This part closes the rear of a servo motor and carries its rear bearing and resolver. Lengths in mm run rearward from the housing's joint face; angles run anticlockwise from the right, seen from behind.

- Housing: bore 128, 8.5 deep; 4 mm dowel at (20, -66); four M8 tie bolts on radius 72.5 from 45°, 17 kN each when hot.
- Bearing: 52 x 15, from -2, floating on a 2.5 high spring of 150 N; 330 N radial.
- Resolver: 52.4 across, from 19; ears seat at 27; three M3 on radius 31 from 90°.
- Cover: spigot 87, face at 66, four M4 on radius 50 from 0°.
- Signal socket: at 45, 135°, face 49 from the axis; body 20, M2.5 on a 19.8 square.
- Cowl: four M5 at the corners, at 8.5, seats on radius 90.9.
- Sensor coupler: M8 x 1, radius 36.5, 270°.

IP65; 3,000 a year.

Bearing, resolver, cover and two connectors all meet here, so I cast one piece of A380 for all of them and machine only seats and holes. The die parts at the joint face. Outer walls have 1.5 degrees of draft, and the tall resolver chamber less.

The web is 5.6 mm thick inside the spigot and 5 mm outside it, with a boss round each tie bolt. Under a 16 mm washer on a 9.6 mm hole, 17 kN presses with 132 MPa, below the alloy's yield near 160.

The bearing floats in aluminium that opens when hot, so its seat has a groove for an O-ring that keeps the outer ring from creeping. The resolver's bore ends at 18.5, half a millimetre deeper than the resolver reaches, so only its ears bear. The spigot carries an O-ring groove 2.5 mm from the joint.

Four lugs hold the cowl; each has a ramp that the cowl rides up. The screw holes for cover and signal socket are blind, so no water creeps in along a thread.

The part in FreeCAD (millimetres):

```python
"""Rear shield."""

import math
import FreeCAD as App
import Part
from FreeCAD import Vector

BODY_HALF = 62
BODY_BEVEL = 8
SHIELD_BULGE_R = 68.5
SHIELD_PAD_HALF = 39
SHIELD_PAD_HEIGHT = 70
SHIELD_PAD_ROUND = 1.5
TIE_R = 72.5
TIE_HOLE_D = 9
DOWEL_AT = (20, -66)
DOWEL_D = 4
DOWEL_SEAT = 6
DOWEL_PRESS = 0.01
REGISTER_D = 128
REGISTER_LENGTH = 8
REGISTER_PLAY = 0.06
O_DEPTH, O_WIDTH = 1.5, 2.8
O_LAND = 2.5
MOUTH, MOUTH_ANGLE = 0.7, 20  # the ramp into a bore, wider than the stretched O-ring
LEAD_IN = 0.5
DIE_DRAFT = 1.5  # degrees
FACE_DRAFT = 0.6  # degrees, where a die slides along a face
DIE_STOCK = 0.6
HOUSING_Z = 55
HOUSING_LENGTH = 255
REAR_Z = HOUSING_Z + HOUSING_LENGTH
REAR_BEARING = (25, 52, 15)  # 6205
REAR_BEARING_Z = REAR_Z - 2
REAR_T, REAR_WEB, REAR_WALL = 12.5, 5, 3
REAR_ROOM_R = 58.5
TIE_BOSS_D = 19.5
LUG_WIDTH, LUG_BACK_R, LUG_END, LUG_PLAY = 10, 82, 15, 0.1  # the cowl sits on four lugs
LUG_RAMP, LUG_RAMP_FALL, LUG_TAP_DEPTH = 4, 2, 10
LUG_CORE, LUG_CORE_R = (8, 5.5, 4), 84.5
COWL_SCREW_Z = 8.5
REAR_HUB_R, REAR_HUB_START, REAR_HUB_END = 30.5, -4, 27
WAVE_ROOM = 2.5
CREEP_DEPTH = 1.25
CREEP_WIDTH = 2
REAR_STOP_D = 43
RESOLVER_Z = 19
RESOLVER_D = 52.4
RESOLVER_FLOOR = RESOLVER_Z - 0.5  # only the resolver's ears bear
RESOLVER_SCREW_R = 31
CHAMBER_R, CHAMBER_BORE_R, CHAMBER_END = 47, 43, 66
COVER_SCREW_R, COVER_BOSS_D, COVER_BOSS_CORE = 50, 8, 25
COVER_SPIGOT = 7
COVER_SPIGOT_D = 87
PRY_ANGLE, PRY_RIB, PRY_GAP = 45, 4, 2.5  # a screwdriver goes between two ribs and two ears of the cover
COUPLER_AT = (36.5, 270)
COUPLER_D = 8
SIGNAL_ANGLE, SIGNAL_Z = 135, 45
SIGNAL_PAD_R, SIGNAL_PAD = 49, 28
SIGNAL_FLANGE = 26
SIGNAL_PITCH = 19.8
SIGNAL_HOLE_D = 20
COWL_T = 1
COWL_DIAGONAL = 92
LUG_R = COWL_DIAGONAL - COWL_T - LUG_PLAY
CORNERS = (45, 135, 225, 315)
AXIS = Vector(0, 0, 1)


def tan(degrees):
    return math.tan(math.radians(degrees))


def polar(r, degrees):
    return r * math.cos(math.radians(degrees)), r * math.sin(math.radians(degrees))


def four(x, y):
    return [(x, y), (-x, y), (-x, -y), (x, -y)]


def edge(*points):
    """A line through two points or an arc through three."""
    return (Part.Arc if len(points) == 3 else Part.LineSegment)(*points).toShape()


def outline(points, rounded=None):
    """A closed outline through the points; rounded gives a radius for the corners of those numbers."""
    corners = []
    for k, corner in enumerate(points):
        radius = (rounded or {}).get(k)
        if not radius:
            corners.append([corner])
            continue
        back = (points[k - 1] - corner).normalize()
        ahead = (points[(k + 1) % len(points)] - corner).normalize()
        half = back.getAngle(ahead) / 2
        reach = radius / math.tan(half)
        middle = (back + ahead).normalize() * (radius / math.sin(half) - radius)
        corners.append([corner + back * reach, corner + middle, corner + ahead * reach])
    edges = []
    for k, corner in enumerate(corners):
        if len(corner) == 3:
            edges.append(edge(*corner))
        start, end = corner[-1], corners[(k + 1) % len(corners)][0]
        if start.distanceToPoint(end) > 1e-6:
            edges.append(edge(start, end))
    return Part.Wire(edges)


def turned(points, rounded=None):
    """A round piece from half of its section, as (radius, z)."""
    section = Part.Face(outline([Vector(r, 0, z) for r, z in points], rounded))
    return section.revolve(Vector(0, 0, 0), AXIS, 360)


def mouth(r, face, way):
    """The ramp that leads into a bore, as (radius, z)."""
    return [(r + MOUTH, face), (r, face + way * MOUTH / tan(MOUTH_ANGLE))]


def shield_outline(z, inset):
    """The shield's outline where it meets the housing; its inner corners round off as it draws in."""
    half = BODY_HALF - inset
    bevel = BODY_BEVEL - inset * (2 - math.sqrt(2))
    bulge = SHIELD_BULGE_R - inset
    angle = math.degrees(math.acos(BODY_HALF / SHIELD_BULGE_R))
    bulge_y = polar(SHIELD_BULGE_R, angle)[1]
    dx, dy = polar(inset, angle / 2)
    side, end = SHIELD_PAD_HALF - inset, SHIELD_PAD_HEIGHT - inset
    round_x, round_y = SHIELD_PAD_HALF - SHIELD_PAD_ROUND, SHIELD_PAD_HEIGHT - SHIELD_PAD_ROUND
    slant = inset * math.sqrt(0.5)
    round_slant = (SHIELD_PAD_ROUND - inset) * math.sqrt(0.5)
    quarter = [
        [(bulge, 0), polar(bulge, angle / 2), polar(bulge, angle)],
        [polar(bulge, angle), (BODY_HALF - dx, bulge_y - dy), (half, bulge_y)],
        [(half, bulge_y), (half, half - bevel)],
        [(half, half - bevel), (half - bevel, half)],
        [(half - bevel, half), (SHIELD_PAD_HALF, half)],
        [(SHIELD_PAD_HALF, half), (SHIELD_PAD_HALF - slant, BODY_HALF - slant), (side, BODY_HALF)],
        [(side, BODY_HALF), (side, round_y)],
        [(side, round_y), (round_x + round_slant, round_y + round_slant), (round_x, end)],
        [(round_x, end), (0, end)],
    ]
    edges = []
    for sx, sy in four(1, 1):
        way = sx * sy
        for points in quarter[::way]:
            edges.append(edge(*[Vector(sx * x, sy * y, z) for x, y in points[::way]]))
    return Part.Wire(edges)


def body_outline(z, inset):
    """The bevelled square alone."""
    half = BODY_HALF - inset
    flat = half - BODY_BEVEL + inset * (2 - math.sqrt(2))
    points = [(half, flat), (flat, half), (-flat, half), (-half, flat),
              (-half, -flat), (-flat, -half), (flat, -half), (half, -flat)]
    return outline([Vector(x, y, z) for x, y in points])


def pad(size, radius, z, grow=0.0):
    points = [Vector(x, y, z) for x, y in four(size[0] / 2 + grow, size[1] / 2 + grow)]
    return outline(points, {k: radius + grow for k in range(4)})


def drafted_pad(size, radius, z, height, draft):
    """A pad that narrows away from z."""
    return Part.makeLoft([pad(size, radius, z), pad(size, radius, z + height, -abs(height) * tan(draft))], True, True)


def drafted_slot(width, z, height, draft):
    """A rib across the shield, with its round ends at the cover's screws."""
    return drafted_pad((2 * COVER_SCREW_R + width, width), width / 2, z, height, draft)


def drafted_circles(places, d, z, height, draft):
    """Round pieces that narrow away from z."""
    length = abs(height)
    return [Part.makeCone(d / 2, d / 2 - length * tan(draft), length, Vector(x, y, z), Vector(0, 0, height / length))
            for x, y in places]


def holes(places, d, z, depth):
    """Holes that reach as deep on either side of z."""
    return [Part.makeCylinder(d / 2, 2 * depth, Vector(x, y, z - depth)) for x, y in places]


def around(shape, angle):
    return shape.rotated(Vector(0, 0, 0), AXIS, angle)


REGISTER_R = (REGISTER_D - REGISTER_PLAY) / 2
O_ROOT_R = REGISTER_D / 2 - O_DEPTH


def register(face, way, r=REGISTER_R, root=O_ROOT_R, length=REGISTER_LENGTH):
    """A spigot with an O-ring groove and a lead-in, from its shoulder to its tip, as (radius, z)."""
    steps = [(r, 0), (r, O_LAND), (root, O_LAND), (root, O_LAND + O_WIDTH), (r, O_LAND + O_WIDTH), (r, length - LEAD_IN), (r - LEAD_IN, length)]
    return [(radius, face + way * z) for radius, z in steps]


REAR_SEAT_END = REAR_BEARING_Z - REAR_Z + REAR_BEARING[2] + WAVE_ROOM
REAR_BORE_FRONT = [(REAR_BEARING[1] / 2 + 1, REAR_HUB_START), (REAR_BEARING[1] / 2 + 0.005, REAR_HUB_START + 1), (REAR_BEARING[1] / 2 + 0.005, REAR_SEAT_END),
                   (REAR_STOP_D / 2, REAR_SEAT_END), (REAR_STOP_D / 2, RESOLVER_Z)]
REAR_BORE_BACK = [(RESOLVER_D / 2 + LEAD_IN, REAR_HUB_END), (RESOLVER_D / 2 + 0.02, REAR_HUB_END - LEAD_IN), (RESOLVER_D / 2 + 0.02, RESOLVER_FLOOR), (REAR_STOP_D / 2, RESOLVER_FLOOR)]
CREEP_R, CREEP_Z = REAR_BEARING[1] / 2 + CREEP_DEPTH, REAR_BEARING_Z - REAR_Z + REAR_BEARING[2] / 2
COVER_SEAT = [*mouth(COVER_SPIGOT_D / 2, CHAMBER_END, -1), (COVER_SPIGOT_D / 2, CHAMBER_END - COVER_SPIGOT - 0.5), (CHAMBER_BORE_R - 1, CHAMBER_END - COVER_SPIGOT - 2)]
RESOLVER_SCREWS = [polar(RESOLVER_SCREW_R, a) for a in (90, 210, 330)]
COVER_SCREWS = [polar(COVER_SCREW_R, a) for a in (0, 90, 180, 270)]
SIGNAL_SCREWS = four(SIGNAL_PITCH / 2, SIGNAL_PITCH / 2)
COVER_TAP_DEPTH, RESOLVER_TAP_DEPTH, SIGNAL_TAP_DEPTH = 10, 7, 4.3  # all blind, so that no water creeps in


def cowl_lug():
    """Along x; the cowl rides up its ramp onto its face."""
    s, lean, top = DIE_STOCK, tan(DIE_DRAFT), LUG_END + LUG_RAMP
    face = lambda z: (LUG_R + (COWL_SCREW_Z - z) * tan(FACE_DRAFT), z)
    side = [(TIE_R, -s), face(-s), face(LUG_END), (LUG_R - LUG_RAMP_FALL, top), (LUG_BACK_R + 0.3, top), (LUG_BACK_R, REAR_T), (TIE_R, REAR_T)]
    foot = LUG_WIDTH / 2 + top * lean
    front = [(-foot, -s), (foot, -s), (LUG_WIDTH / 2, top), (-LUG_WIDTH / 2, top)]
    lug = Part.Face(outline([Vector(x, -LUG_WIDTH, z) for x, z in side], {2: 2, 3: 1, 4: 1})).extrude(Vector(0, 2 * LUG_WIDTH, 0))
    lug = lug.common(Part.Face(outline([Vector(0, y, z) for y, z in front])).extrude(Vector(LUG_R + 1, 0, 0)))
    core = drafted_pad(LUG_CORE[:2], 2, -s, LUG_CORE[2] + s, 2 * DIE_DRAFT)
    return lug.cut(core.translated(Vector(LUG_CORE_R, 0, 0)))


def rear_shield_casting():
    """As it leaves the die, which parts at the joint face."""
    s, slight = DIE_STOCK, tan(FACE_DRAFT + 0.2)
    top, hub_top, seat = CHAMBER_END + s, REAR_HUB_END + s, REAR_BEARING[1] / 2 - s + 0.2
    ties = [polar(TIE_R, a) for a in CORNERS]

    # outside the spigot the stock below the joint face is turned away, so the plate starts at that face
    part = Part.makeLoft([shield_outline(0, s * tan(DIE_DRAFT)), shield_outline(REAR_T, (REAR_T + s) * tan(DIE_DRAFT))], True, True)
    part = part.fuse(Part.makeCylinder(REAR_ROOM_R + 1, s + 1, Vector(0, 0, -s)))
    inset, depth = REAR_WALL + 0.4, REAR_T - REAR_WEB
    pocket_pad = (2 * (SHIELD_PAD_HALF - inset), 2 * (SHIELD_PAD_HEIGHT - inset))
    pocket = Part.makeLoft([body_outline(REAR_T, inset), body_outline(REAR_WEB, inset + depth * tan(DIE_DRAFT))], True, True)
    pocket = pocket.fuse(drafted_circles([(0, 0)], 2 * (SHIELD_BULGE_R - inset), REAR_T, -depth, DIE_DRAFT)[0])
    pocket = pocket.fuse(drafted_pad(pocket_pad, SHIELD_PAD_ROUND, REAR_T, -depth, DIE_DRAFT))
    part = part.cut(pocket).removeSplitter()
    part = part.fuse(drafted_circles(ties, TIE_BOSS_D, -s, REAR_T + s, DIE_DRAFT))
    lug = cowl_lug()
    part = part.fuse([around(lug, a) for a in CORNERS]).removeSplitter()

    # resolver chamber, with the cover's bosses, the ribs to pry on and the signal connector's pad
    part = part.fuse(turned([(0, 1), (CHAMBER_R + top * slight, 1), (CHAMBER_R, top), (0, top)]))
    for angle in (0, 90):
        part = part.fuse(around(drafted_slot(COVER_BOSS_D + 2 * top * tan(FACE_DRAFT), 1, top - 1, FACE_DRAFT), angle))
    part = part.fuse(around(drafted_slot(PRY_RIB + 2 * top * tan(FACE_DRAFT), 1, CHAMBER_END - PRY_GAP - 1, FACE_DRAFT), PRY_ANGLE))
    signal_pad = drafted_pad((15, SIGNAL_PAD + 2), 2, 1, top - 1, FACE_DRAFT + 0.2)
    part = part.fuse(around(signal_pad.translated(Vector(SIGNAL_PAD_R + 1.2 - 15 / 2, 0, 0)), SIGNAL_ANGLE)).removeSplitter()
    part = part.cut(turned([(0, hub_top), (REAR_HUB_R - 0.3, hub_top), (REAR_HUB_R + 0.3, REAR_WEB), (CHAMBER_BORE_R - top * slight, REAR_WEB), (CHAMBER_BORE_R, top), (0, top)], {2: 1, 3: 1}))
    part = part.fuse(drafted_circles(RESOLVER_SCREWS, 8.5, 1, hub_top - 1, DIE_DRAFT)).removeSplitter()

    # spigot and hub, toward the winding
    tip, nose = -REGISTER_LENGTH - s, REAR_HUB_START - s
    part = part.fuse(turned([(REAR_ROOM_R, tip), (REGISTER_R + s - 0.2, tip), (REGISTER_R + s, -s), (REGISTER_R + s, 1), (REAR_ROOM_R - 0.4, 1), (REAR_ROOM_R - 0.4, -s)]))
    part = part.fuse(turned([(0, nose), (REAR_HUB_R, nose), (REAR_HUB_R + 0.3, -s), (0, -s)])).removeSplitter()
    part = part.cut(turned([(0, nose), (seat, nose), (seat - 0.45, REAR_SEAT_END - s), (REAR_STOP_D / 2 - s, REAR_SEAT_END - s), (REAR_STOP_D / 2 - s - 0.15, RESOLVER_FLOOR + s),
                            (seat - 0.2, RESOLVER_FLOOR + s), (seat + 0.1, hub_top), (0, hub_top)]))
    part = part.cut(drafted_circles(ties, TIE_HOLE_D + 0.6, REAR_T, -REAR_T - s, DIE_DRAFT))
    part = part.cut(drafted_circles(COVER_SCREWS, 6, -s, COVER_BOSS_CORE, 2.5))
    part = part.fuse(drafted_circles([DOWEL_AT], DOWEL_D + 3.5, -s, REAR_T - 3 + s, DIE_DRAFT))
    return part.removeSplitter()


part = rear_shield_casting()
beyond = -REGISTER_LENGTH - 1
part = part.cut(turned([(LUG_R + 2, beyond), (LUG_R + 2, 0), *register(0, -1), (REAR_ROOM_R - 1, -REGISTER_LENGTH), (REAR_ROOM_R - 1, beyond)]))
part = part.cut(turned([(0, beyond), (REAR_HUB_R + 1, beyond), (REAR_HUB_R + 1, REAR_HUB_START), *REAR_BORE_FRONT, (0, RESOLVER_Z)]))
part = part.cut(turned([(0, REAR_HUB_END + 1), (RESOLVER_SCREW_R + 5, REAR_HUB_END + 1), (RESOLVER_SCREW_R + 5, REAR_HUB_END), *REAR_BORE_BACK, (0, RESOLVER_FLOOR)]))
part = part.cut(turned([(0, CHAMBER_END + 1), (BODY_HALF, CHAMBER_END + 1), (BODY_HALF, CHAMBER_END), *COVER_SEAT, (0, COVER_SEAT[-1][1])]))
part = part.cut(Part.makeCylinder(CREEP_R, CREEP_WIDTH, Vector(0, 0, CREEP_Z - CREEP_WIDTH / 2)))
part = part.cut(holes([polar(*COUPLER_AT)], COUPLER_D, 0, REAR_WEB + 1))  # M8 x 1
part = part.cut(holes(COVER_SCREWS, 4, CHAMBER_END, COVER_TAP_DEPTH))  # M4
part = part.cut(holes(RESOLVER_SCREWS, 3, REAR_HUB_END, RESOLVER_TAP_DEPTH))  # M3
part = part.cut(holes([DOWEL_AT], DOWEL_D - DOWEL_PRESS, 0, DOWEL_SEAT))
lug_hole = Part.makeCylinder(5 / 2, 2 * LUG_TAP_DEPTH, Vector(LUG_R + LUG_TAP_DEPTH, 0, COWL_SCREW_Z), Vector(-1, 0, 0))  # M5
part = part.cut([around(lug_hole, a) for a in CORNERS])

signal_face = Part.makeBox(3, 2 * SIGNAL_PAD, CHAMBER_END, Vector(SIGNAL_PAD_R, -SIGNAL_PAD, SIGNAL_Z - SIGNAL_FLANGE / 2 - 1))
part = part.cut(around(signal_face, SIGNAL_ANGLE))
signal_holes = [Part.makeCylinder(SIGNAL_HOLE_D / 2, 10, Vector(SIGNAL_PAD_R, 0, SIGNAL_Z), Vector(-1, 0, 0))]
for y, z in SIGNAL_SCREWS:
    signal_holes.append(Part.makeCylinder(2.5 / 2, SIGNAL_TAP_DEPTH, Vector(SIGNAL_PAD_R, y, SIGNAL_Z + z), Vector(-1, 0, 0)))  # M2.5
part = part.cut([around(hole, SIGNAL_ANGLE) for hole in signal_holes])

result = part.removeSplitter()
Part.show(result)
```
